- Job: carries the cable sockets and the gas inlet on the sloping back of a welding robot's base.
- Datum: centre of the base's machined seat, X down the slope, Y across. The seat runs from X −65 to +68 and Y ±74.
- Base: M5 threads at X ±53, Y −60, 0 and 60, and an earth screw's M5 thread at (−53, −30). The opening behind runs from X −40 to +34 and Y ±50.
- Three flange sockets, each with four M3 screws put in from outside: body 41, flange 50.8 square, screws 39.7 apart, plug ring 50; body 29, flange 38.1, screws 29.4, ring 37; body 25, flange 34.9, screws 27, ring 34.
- One M12 × 1.5 gland for a 6 mm gas hose.
- Plugs are turned on and off by hand. Workshop dust and spatter.
- 400 a year.

The real problem is fitting three sockets and a gland over a 74 × 100 mm opening and still getting fingers round the plugs. The large socket goes at (8, −22), the other two side by side at (13, 30) and (−25, 30), and the gland at (−29, −4). The tightest pair of plug rings is then 38 − 35.5 = 2.5 mm apart, so those two plugs go on one after the other.

The plate is S235 sheet, laser-cut to 122 × 138 mm and zinc-plated. Nobody can hold nuts behind it, so the socket screws are tapped into the plate itself. At 4 mm an M3 thread has eight turns. The M12 × 1.5 gland gets under three, enough for a hose fitting that carries no load. Socket holes are 0.5 mm over the bodies. Seven 5.5 mm holes take the M5 screws, the earth screw among them.

CAD program (CadQuery, mm):

```python
"""Connector plate."""

import cadquery as cq

CLEAR = {3: 3.4, 4: 4.5, 5: 5.5, 6: 6.6, 8: 9, 10: 11, 16: 18}


def grid(us, vs):
    return [(u, v) for u in us for v in vs]


def socket_spots(pitch, centre=(0, 0)):
    return grid(*[(c - pitch / 2, c + pitch / 2) for c in centre])


PORT_PLATE_T = 4
PORT_SPOTS = grid((-53, 53), (-60, 0, 60))
POWER_SPOT, ENCODER_SPOT, FEEDER_SPOT, GAS_SPOT = (8, -22), (13, 30), (-25, 30), (-29, -4)
BASE_SOCKETS = [(POWER_SPOT, 41, 39.7), (ENCODER_SPOT, 29, 29.4), (FEEDER_SPOT, 25, 27)]  # spot, back, pitch
EARTH_SPOT = (-53, -30)
PORT_SOCKET_SPOTS = [s for spot, _, pitch in BASE_SOCKETS for s in socket_spots(pitch, spot)]

plate = (
    cq.Workplane("XY")
    .box(122, 138, PORT_PLATE_T, centered=(True, True, False))
    .edges("|Z")
    .fillet(6)
    .faces(">Z")
    .workplane(origin=(0, 0, PORT_PLATE_T))
    .pushPoints(PORT_SPOTS + [EARTH_SPOT])
    .hole(CLEAR[5])
)

for spot, back, _ in BASE_SOCKETS:
    plate = plate.pushPoints([spot]).hole(back + 0.5)

# Tapped holes, M3 for the sockets and M12 for the gas
plate = plate.pushPoints(PORT_SOCKET_SPOTS).hole(3)
plate = plate.pushPoints([GAS_SPOT]).hole(12)

result = plate
```
